This spring shuts the safety latch of a crane scale's hook and sits on the latch's 3 mm rivet, from whose axis all sizes run. The hook's boss fills the middle 4 mm of the rivet and the latch's flanges stand 13 mm apart inside; the spring may push against the inner edge of the hook's neck, about 16 mm behind and 15 mm below the axis, and against the back of the latch's web, 6 mm in front. A thumb 18 mm below the axis should need 4 to 15 N through the latch's whole swing of 51 degrees; dust, wet and temperatures down to -10 C are normal, and 20,000 a year are wanted.

Two coils, one on each side of the boss, push the latch evenly. They are wound from a single 0.9 mm music wire: tail, coil, loop, coil, tail. The loop bears on the hook's neck and the tails under the web, so the spring needs no fixing of its own.

Each coil has 3.3 turns of 9.3 mm mean diameter, or 96 mm of wire. Wound up 38 degrees with the latch shut, it gives 206,000 x 0.0322 x 0.663 / 96 = 46 Nmm. Two coils make 92 Nmm, or about 5 N at 18 mm. Fully open, at 89 degrees, the force stays below 12 N and the wire sees about 1,500 MPa, high but bearable for DH wire, which breaks above 2,200 MPa.

A pitch of 0.98 mm keeps the turns just apart, even with the latch open, and the whole spring 12.8 mm wide, inside the 13 mm. The spring is formed with its legs 78 degrees apart. The shut latch holds them 40 degrees apart, so that fitting the spring winds up the 38 degrees and draws the coils in to 9 mm. Formed to the shape in which it sits there, it would press on the shut latch with 0 N instead of 5 N.

It is formed on a wire bender from zinc-coated wire and stress relieved. It is not plated afterwards, since hydrogen from the bath can make so hard a wire crack under load.

CAD program (CadQuery, mm):

```python
"""Latch spring, drawn free, as it is formed; the shut latch holds its legs 38 degrees closer together.

The origin is the coils' axis; in place it lies 1.5 mm behind and 2.1 mm below the rivet's, as the coils hang against the rivet.
x runs to the front, y up and z along the rivet.
"""

from math import cos, radians, sin
import cadquery as cq

PRELOAD = 38  # each coil is wound up by this angle when the latch is shut, which draws it in to a radius of 4.5
WIRE_D, COIL_R, COIL_PITCH, COIL_TURNS = 0.9, 4.64, 0.98, 3
LOOP_W, LOOP_R, LOOP_L, LOOP_ANGLE = 5.4, 1.8, 19, -34
TAIL_L = 16
TAIL_ANGLE = 6.3 + PRELOAD  # 6.3 with the latch shut


def polar(length, angle, z=0):
    return cq.Vector(length * cos(radians(angle)), length * sin(radians(angle)), z)


COIL_WRAP = 360 * COIL_TURNS + 180 + LOOP_ANGLE - TAIL_ANGLE
COIL_RISE = COIL_PITCH * COIL_WRAP / 360
LOOP_END = polar(-COIL_R, LOOP_ANGLE) + polar(LOOP_L, LOOP_ANGLE - 90)
TAIL_END = polar(COIL_R, TAIL_ANGLE) + polar(TAIL_L, TAIL_ANGLE - 90, LOOP_W / 2 + COIL_RISE)

coil = [
    polar(-COIL_R, LOOP_ANGLE - COIL_WRAP * k / 48, LOOP_W / 2 + COIL_RISE * k / 48)
    for k in range(49)
]
loop_dir = polar(1, LOOP_ANGLE + 90)
tail_dir = polar(1, TAIL_ANGLE - 90)
bend_start = LOOP_END + cq.Vector(0, 0, LOOP_W / 2 - LOOP_R)
bend_end = LOOP_END + polar(LOOP_R, LOOP_ANGLE + 90, LOOP_W / 2)

path = cq.Wire.assembleEdges(
    [
        cq.Edge.makeLine(LOOP_END, bend_start),
        cq.Edge.makeTangentArc(bend_start, cq.Vector(0, 0, 1), bend_end),
        cq.Edge.makeLine(bend_end, coil[0]),
        cq.Edge.makeSpline(coil, tangents=[loop_dir, tail_dir], scale=False),
        cq.Edge.makeLine(coil[-1], TAIL_END),
    ]
)

spring = (
    cq.Workplane("XY", origin=LOOP_END.toTuple())
    .circle(WIRE_D / 2)
    .sweep(cq.Workplane(obj=path), transition="transformed")
    .mirror("XY", union=True)
)

result = spring
```
